The battery of a racing quadcopter, 180 g under a 20 mm strap, rides on a deck that also closes the top of the electronics bay and carries an SMA antenna socket at the tail. Taken from the middle of the board stack, x toward the tail, its M3 screws go into supports at x −22.3 and x 63, y ±11.6; the camera guards rise through its level ahead of x −27.3, and 127 mm propellers turn near its height about (±70, ±85). Hard turns press the battery down with 18 N, the boards below leave 3.5 mm free, and low weight and price matter; 1,000 a year.

I rout the deck from 2 mm phenolic laminate, which is cheap and light. It runs from x −26, just behind the guards, to x 66, and is 40 mm at its widest.

Near x 66 the propellers come within 21.5 mm of the centre line. A deck 40 mm wide there would leave 1.5 mm, so the tail narrows to 28.4 mm and leaves 7 mm.

The 20 mm strap goes through a pair of slots 33.5 mm long, which lets it shift along the deck. A second pair, 19.5 mm long, suits a narrower strap. Two groups of triangular windows each leave an X and save weight.

The weakest section, near x 21, keeps 13.6 mm of solid width. With 18 N at mid-span it carries 9 × 42 / (13.6 × 2² / 6) = 42 MPa, less than half the laminate's strength. If the deck were that narrow throughout, a spread load would bend it 2.3 mm. The strap also takes some of the 3.5 mm free, so that clearance has to be tested.

The antenna socket has a 6.5 mm hole.

The part in build123d (millimetres):

```python
"""Deck."""

import math
from build123d import *

def polar(radius, angle):
    return radius * math.cos(math.radians(angle)), radius * math.sin(math.radians(angle))


def turned(corners, angle, shift=0):
    """Corners (x, y, ...) moved along x by shift, then turned about the origin."""
    c, s = polar(1, angle)
    return [((x + shift) * c - y * s, (x + shift) * s + y * c, *rest) for x, y, *rest in corners]


def both_sides(half):
    """A row of corners (x, y, radius), closed by its mirror image in the x axis."""
    return [*half, *((x, -y, r) for x, y, r in reversed(half))]


PLATE_T = 2
HOOP_T = 5
M3_CLEAR = 3.2
TIE_HOLE = 2.7
TIE_HOLE_Y = 11.2
TAIL_X, REAR_X = 63, 66  # the tail screws; the deck's rear end
TRUSS_END = [(3, 0, 1), (13.2, -8.6, 0.8), (13.2, 8.6, 0.8)]
TRUSS_SIDE = [(0, 2, 1), (7.8, 8.4, 0.8), (-7.8, 8.4, 0.8)]
DECK_W, DECK_WAIST_W, DECK_TAIL_W = 40, 34, 28.4
DECK_FRONT_X = -26
DECK_EDGE = [(REAR_X, DECK_TAIL_W / 2, 2.6), (59, DECK_TAIL_W / 2, 5), (45.5, DECK_W / 2, 5), (32.5, DECK_W / 2, 4), (27.5, DECK_WAIST_W / 2, 4),
             (-7, DECK_WAIST_W / 2, 4), (-11.5, DECK_W / 2, 6), (-21.5, DECK_W / 2, 7), (DECK_FRONT_X, 14.5, 7)]
DECK_SCREW_X = -22.3
DECK_TRUSS_X = (-1, 33.5)
DECK_HOLE_X = 35
DECK_SLOT_W = 2.5
STRAP_SLOTS = [(12, 14.3, 33.5), (41, 14.8, 19.5)]  # x, y, length
LEAD_HOLE_X, LEAD_HOLE = -20.8, 6
LEAD_SLOT_AT, LEAD_SLOT_L = (-20.2, 7), 7
ANTENNA_AT, ANTENNA_HOLE = (55, 6.3), 6.5  # SMA bulkhead socket
ANTENNA_SLOTS_AT, ANTENNA_SLOT_PITCH, ANTENNA_SLOT_L = (54.7, -4.6), (6.4, 6), 5.2
CAMERA_BAY = 28.2  # for a 28 mm FPV camera
HOOP_Y = CAMERA_BAY / 2 - HOOP_T / 2


def outline(corners):
    """A face from corners (x, y, radius)."""
    with BuildSketch() as sketch:
        with BuildLine():
            FilletPolyline([c[:2] for c in corners], radius=[c[2] for c in corners], close=True)
        make_face()
    face = sketch.face()
    return face if face.normal_at().Z > 0 else -face


def two(xs, y):
    return [(x, side * y) for x in xs for side in (-1, 1)]


DECK_SCREWS = two([DECK_SCREW_X, TAIL_X], HOOP_Y)


def truss(x, end=TRUSS_END, side=TRUSS_SIDE):
    """Four triangles that leave an X."""
    return [Pos(x, 0) * outline(turned(window, angle)) for window in (end, side) for angle in (0, 180)]


with BuildPart() as deck:
    with BuildSketch():
        add(outline(both_sides(DECK_EDGE)))
        for x in DECK_TRUSS_X:
            add(truss(x), mode=Mode.SUBTRACT)
        for x, y, length in STRAP_SLOTS:
            with Locations(*two([x], y)):
                SlotOverall(length, DECK_SLOT_W, mode=Mode.SUBTRACT)
        with Locations(*two(LEAD_SLOT_AT[:1], LEAD_SLOT_AT[1])):
            SlotOverall(LEAD_SLOT_L, DECK_SLOT_W, mode=Mode.SUBTRACT)
        with Locations(ANTENNA_SLOTS_AT):
            with GridLocations(*ANTENNA_SLOT_PITCH, 2, 2):
                SlotOverall(ANTENNA_SLOT_L, DECK_SLOT_W, mode=Mode.SUBTRACT)
    extrude(amount=PLATE_T)
    with Locations(*DECK_SCREWS):
        Hole(M3_CLEAR / 2)
    with Locations(*two([DECK_HOLE_X], TIE_HOLE_Y)):
        Hole(TIE_HOLE / 2)
    with Locations((LEAD_HOLE_X, 0)):
        Hole(LEAD_HOLE / 2)
    with Locations(ANTENNA_AT):
        Hole(ANTENNA_HOLE / 2)

result = deck.part
```
